Light from 190 to 1,100 nm crosses the wet sample compartment of a spectrophotometer, and a barcode reader looks in as well, through three openings that must stay tight against spilled water and 70% ethanol. Each opening, measured from its axis and the floor of its recess, has a 9.9 mm light hole in that floor and a round recess 14.4 mm wide and 2.3 to 2.5 mm deep, open to the dry side, where an O-ring of 12 mm inside diameter and 1.5 mm section seals against the recess's wall; a foam ring 3 mm thick with a 10 mm bore presses from outside, from a face 4.4 mm above the recess's floor. Apart from wiping there is no load, and 9,000 pieces are needed a year.

The wavelength range settles the material: ordinary glass and clear plastics absorb at 190 nm, while synthetic quartz glass passes the whole range and is not harmed by water or ethanol. Quartz glass melted from natural quartz already loses light near 190 nm, so the order must name the synthetic kind. The discs are cut from polished sheet, so their faces need no further work. The barcode reader could do with less, but one disc for all three places avoids a mix-up.

The diameter is 12 mm, the O-ring's inside. Between disc and recess (14.4 - 12) / 2 = 1.2 mm remain, which squeezes the 1.5 mm ring by a fifth. The seal sits on the rim, so both faces stay clear for the light.

In the recess the ring's inside shrinks to 14.4 - 2 x 1.5 = 11.4 mm, and a sharp 12 mm glass edge pushed through it can cut the rubber; a rim left rough from cutting can leak as well. So both edges have a chamfer of 0.4 mm at 45 degrees, which brings them down to 11.2 mm, 0.1 mm inside the ring all round; 0.3 mm would only just meet it. The rim is ground to Ra 1.6 µm or finer.

Round the 9.9 mm hole the chamfered disc rests on (11.2 - 9.9) / 2 = 0.65 mm of shoulder. At 2 mm thick it keeps 2 - 2 x 0.4 = 1.2 mm of straight rim between the chamfers. Squeezed by a fifth, the ring touches less than 1 mm of that, so it bears fully on the rim, yet the disc stays 0.3 mm or more inside the recess. The foam can still reach it and hold it on its shoulder: its 3 mm have only 4.4 - 2 = 2.4 mm to fill.

The part in build123d (millimetres):

```python
"""Window. Its origin lies on the recess's floor."""

from math import radians, tan
from build123d import *

WINDOW = (12, 2)  # the rim is ground to Ra 1.6 or finer
EDGE = 0.4  # chamfers that lead the disc through its O-ring


def pins(points, d, z0, z1, draft=0):
    """Round bosses or holes, d across at z0; they narrow toward z1."""
    h, planes = abs(z1 - z0), [Plane((x, y, z0), (1, 0, 0), (0, 0, z1 - z0)) for x, y in points]
    return [Solid.make_cone(d / 2, d / 2 - h * tan(radians(draft)), h, p) if draft else Solid.make_cylinder(d / 2, h, p) for p in planes]


def pin(d, z0, z1, draft=0, at=(0, 0)):
    return pins([at], d, z0, z1, draft)[0]


d = WINDOW[0]
t = WINDOW[1]

with BuildPart() as part:
    add(pin(d, 0, t))
    chamfer(part.edges().filter_by(GeomType.CIRCLE), EDGE)

result = part.part
```
